A wheeled lab robot stands on a box: a steel floor plate and a steel deck plate, held apart by two upright side members. Design one side member. Datum: the middle of its length, at the floor's top face.

- The deck's underside is 137 mm above the floor. Both plates run 325 mm fore and aft of the datum.
- The chassis rests on supports 283 mm ahead and 160 mm behind. Each side member carries 310 N midway between them.
- Two steel stops, 8 mm thick, are fixed to the outer face 100 and 220 mm behind the datum, from the floor up to 32.5 mm. Either may push up with 830 N, 16.5 mm out from the face.
- A swinging motor lead crosses the foot at the datum, through a floor notch 40 mm wide. Keep 10 mm of height free there.
- Indoor use; low mass counts.
- 200 a year.

The job is to hold two plates apart and carry shear, so a flat plate on edge is enough. I use 3 mm S235, laser cut, which welds to the floor and deck. It is 630 × 137 mm and ends 10 mm short of the plates.

Four windows of 105 × 75 mm with 20 mm corners save about 0.7 kg. They leave 31 mm bands above and below, and 45 mm posts between. With 155 N of shear, each band bends under 77.5 × 52.5 = 4,070 N mm, or 8.5 MPa; the overall bending adds at most 4.4 MPa. A stop's push bends the lower band harder: 830 × 77.5² × 27.5 / 105² = 12,400 N mm, or 26 MPa. Its sideways leverage is to be tested.

The lead's notch, 40 wide and 10 high with 8 mm corners, sits under the middle post, so it doesn't thin a band. The stops land on the lower band, though their top 1.5 mm stands over a window and stays unwelded.

CAD program (CadQuery, mm):

```python
"""Chassis web. Z = 0 is the ground, 103 mm below the datum on the floor's top face."""

import cadquery as cq

FLOOR_SIZE = (420, 650)
FLOOR_Z = (100, 103)
DECK_Z = (240, 244)
WEB_T = 3
LEAD_NOTCH_W = 40
LEAD_NOTCH_H = 10
LEAD_NOTCH_R = 8


def across(x, z):
    return cq.Workplane("YZ", origin=(x, 0, z))


mid_z = (FLOOR_Z[1] + DECK_Z[0]) / 2

windows = (
    across(-WEB_T / 2, mid_z)
    .rarray(150, 1, 4, 1)
    .rect(105, 75)
    .extrude(WEB_T)
    .edges("|X")
    .fillet(20)
)

lead_notch = (
    across(-WEB_T / 2, FLOOR_Z[1])
    .rect(LEAD_NOTCH_W, 2 * LEAD_NOTCH_H)
    .extrude(WEB_T)
    .edges("|X")
    .fillet(LEAD_NOTCH_R)
)

result = (
    across(-WEB_T / 2, mid_z)
    .rect(FLOOR_SIZE[1] - 20, DECK_Z[0] - FLOOR_Z[1])
    .extrude(WEB_T)
    .cut(windows)
    .cut(lead_notch)
)
```
